- Keeps dust and splashes out of the belt drive in a robot's wrist, between an aluminium housing and its cast cover.
- Datum: centre of the larger end; x runs toward the smaller end, 290 mm away.
- The cover's outline: radius 108 round the datum, 98 round the other end, joined by tangents. The housing's is 1 mm larger at that other end.
- The cover's opening is 21 inside its outline; the housing's is 22 inside the same line, but only 14 at two corners near (327, ±75).
- Eight M5 screws: (−97, 0), (377, 0), (0, ±97), (123, ±92.8), (246, ±88.5).
- A belt runs inside, so nothing may hang into the opening.
- The cover comes off to change the belt. One per robot, 200 a year.

Two machined faces and eight screws make an easy joint, so a flat sheet is enough: 1 mm NBR, which squeezes to about 0.8 and stands grease from the drive.

I hold the outer edge 0.5 mm inside the castings, so the rubber doesn't show or catch. The inner edge stays 2 mm back from the cover's opening and mostly 3 from the housing's. At the housing's two corners about 5 mm of rubber overhangs its opening; it is backed by the cover and too short to hang far. That leaves a band 18.5 wide. At the larger end the 5.5 mm screw holes keep about 5 mm of rubber on the inside and nearly 8 outside.

It is laser-cut in one piece. The unequal ends show the fitter which way round it goes.

CAD program (FreeCAD, mm):

```python
"""Cover gasket."""

import math
import FreeCAD as App
import Part
from FreeCAD import Vector

CLEAR = {3: 3.4, 4: 4.5, 5: 5.5, 6: 6.6, 8: 9, 10: 11, 12: 13.5, 16: 17.5}
COVER_GASKET_T = 1
COVER_R = 108
COVER_END_R = 98
COVER_L = 290
COVER_RIM = 22
COVER_SCREWS = [(-97, 0), (COVER_L + 87, 0)] + [(x, way * round(97 - x / 29, 1)) for x in (0, 123, 246) for way in (-1, 1)]


def oval(r1, r2, length, inset=0):
    """The face inside a band that runs anticlockwise round two circles on the x axis."""
    angle = math.acos((r1 - r2) / length)
    r1, r2 = r1 - inset, r2 - inset
    c, s = math.cos(angle), math.sin(angle)
    a = Vector(r1 * c, -r1 * s, 0)
    b = Vector(length + r2 * c, -r2 * s, 0)
    d = Vector(length + r2 * c, r2 * s, 0)
    e = Vector(r1 * c, r1 * s, 0)
    edges = [
        Part.LineSegment(a, b).toShape(),
        Part.Arc(b, Vector(length + r2, 0, 0), d).toShape(),
        Part.LineSegment(d, e).toShape(),
        Part.Arc(e, Vector(-r1, 0, 0), a).toShape(),
    ]
    return Part.Face(Part.Wire(edges))


outline = oval(COVER_R, COVER_END_R, COVER_L, 0.5)
thickness = COVER_GASKET_T
window = oval(COVER_R, COVER_END_R, COVER_L, COVER_RIM - 3)
holes = [Part.makeCylinder(CLEAR[5] / 2, thickness, Vector(x, y, 0)) for x, y in COVER_SCREWS]

part = outline.extrude(Vector(0, 0, thickness))
part = part.cut([window.extrude(Vector(0, 0, thickness))] + holes)

result = part
Part.show(result)
```
